Four short supports stand around the battery of a mobile robot and pass deck load down into its floor frame. Each stands on a cross member 25.4 mm wide and reaches a tie, also 25.4 mm wide, whose underside is 88.1 mm higher. A flat steel wheel-house wall lies against its outer side over almost the full height. The upturned edge of the battery tray lies against a neighbouring side, over the lowest 29 mm. All these neighbours are mild steel, and everything is joined for good. In the worst case one support takes the whole deck load of 1200 N. The robot works indoors on floors that are sometimes wet. 400 are needed a year.

Two neighbours want flat faces at right angles, and both ends want a seat 25.4 mm wide. Square tube of 25.4 mm gives all of that with no machining but a saw cut, and S235 welds readily to the steel around it. The length is the gap itself, 88.1 mm, cut square.

With a 2.1 mm wall the section has about 181 mm² left beside its small hole, so 1200 N gives under 7 MPa. At this length buckling is no concern. The load would allow a thinner wall, but this one is easier to weld without burning through.

Welding closes both ends of the tube. A 3.5 mm hole at mid-height lets the hot air out, so that it does not blow through the last seam. It goes in one wall only, and that wall is turned away from the wheel-house plate, which would cover it.

CAD program (CadQuery, mm):

```python
"""Post."""

import cadquery as cq

PLATE = 4.76
TUBE, TUBE_WALL, TUBE_R = 25.4, 2.1, 3
FLOOR_Z = 128
FLOOR_TOP = FLOOR_Z + PLATE
MEMBER_H = 38.1
RAIL_Z = 259
VENT_D = 3.5


def tube(w, h, length):
    """Rectangular tube along z, about the origin."""
    bore = (
        cq.Workplane("XY")
        .box(w - 2 * TUBE_WALL, h - 2 * TUBE_WALL, length)
        .edges("|Z")
        .fillet(TUBE_R - TUBE_WALL)
    )
    return cq.Workplane("XY").box(w, h, length).edges("|Z").fillet(TUBE_R).cut(bore)


POST_L = RAIL_Z - FLOOR_TOP - MEMBER_H

vent = cq.Workplane("XZ").circle(VENT_D / 2).extrude(-TUBE)

result = tube(TUBE, TUBE, POST_L).cut(vent)
```
